A spectacle temple needs a springy side member between its hinge and its ear end. Measure y back from the member's front end; the hinge axis is at y = 0, 2.5 mm inside its inner face.

- At the front, the end butts on a stop 3.2 mm high, and should continue its line.
- The hinge part lies on the inner face from y = 0.1 to 5.1. Its round-ended peg, 2.35 x 1.15 mm, is centred at y = 2.2.
- The ear-end fitting starts at y = 65.2 and has room for the member up to y = 68. Its round-ended tongue, 1.55 mm long and 1.15 mm high, reaches back to y = 66.8 with its play.
- Spreading by 10 mm at the ear, at y = 100, takes 0.2 to 1 N. The member must stay stiff upright.
- 1 N at the ear leaves no set.
- It should look light, in gold colour, and resist sweat.
- Make 100,000 a year.

Soft sideways and stiff upright means a thin strip on edge. I use spring-hard stainless 301, 0.8 mm thick, 3.2 mm high and 68 mm long. Long windows leave two rails of 1.0 mm with 1.2 mm between them, which looks light and cuts the sideways stiffness by more than a third.

At 1 N, the rails carry 93 N·mm where they start, 7 mm from the hinge. Their modulus is 2 x 1.0 x 0.8² / 6 = 0.213 mm³, so the stress is 436 MPa against about 965 MPa. They give about 16 mm per newton at the ear, so 10 mm takes about 0.6 N if all else is rigid.

A 3 mm post joins the rails at y = 18.5. The 2.4 mm front slot takes the hinge's peg. The rear window ends at y = 66.8 and takes the fitting's tongue, so it needs no slot of its own.

At this volume, a progressive die pierces and blanks the flat strip. Rails and windows are wider than the strip is thick, which suits the punches. Welding, polishing and gold plating follow.

The model, in FreeCAD:

```python
"""Temple. A flat strip along y, with a slot for the knuckle's peg; two windows leave the rails and the post between them."""

import FreeCAD as App
import Part
from FreeCAD import Vector

PEG_AT, PEG_L = 2.2, 2.4  # the knuckle's peg in its slot in the temple sets the open stop
TEMPLE_L, TEMPLE_T = 68, 0.8  # 136 long with block and tip
RAIL, WINDOW_W, TEMPLE_CORNER_R = 1, 1.2, 0.4
WINDOW_START, POST_AT, POST_L = 7, 18.5, 3
TONGUE_L = 1.6
TEMPLE_SEAT = 2.8
TEMPLE_H = 2 * RAIL + WINDOW_W
SLOTS = [(PEG_AT - PEG_L / 2, PEG_AT + PEG_L / 2), (WINDOW_START, POST_AT), (POST_AT + POST_L, TEMPLE_L - TEMPLE_SEAT + TONGUE_L)]

temple = Part.makeBox(TEMPLE_H, TEMPLE_L, TEMPLE_T, Vector(-TEMPLE_H / 2, 0, -TEMPLE_T / 2))
corners = [e for e in temple.Edges if e.BoundBox.ZLength > TEMPLE_T / 2]
temple = temple.makeFillet(TEMPLE_CORNER_R, corners)

for start, end in SLOTS:
    r = WINDOW_W / 2
    z = -TEMPLE_T
    p1 = Vector(r, start + r, z)
    p2 = Vector(r, end - r, z)
    p3 = Vector(-r, end - r, z)
    p4 = Vector(-r, start + r, z)
    outline = Part.Wire([
        Part.LineSegment(p1, p2).toShape(),
        Part.Arc(p2, Vector(0, end, z), p3).toShape(),
        Part.LineSegment(p3, p4).toShape(),
        Part.Arc(p4, Vector(0, start, z), p1).toShape(),
    ])
    slot = Part.Face(outline).extrude(Vector(0, 0, 2 * TEMPLE_T))
    temple = temple.cut(slot)

result = temple
Part.show(result)
```
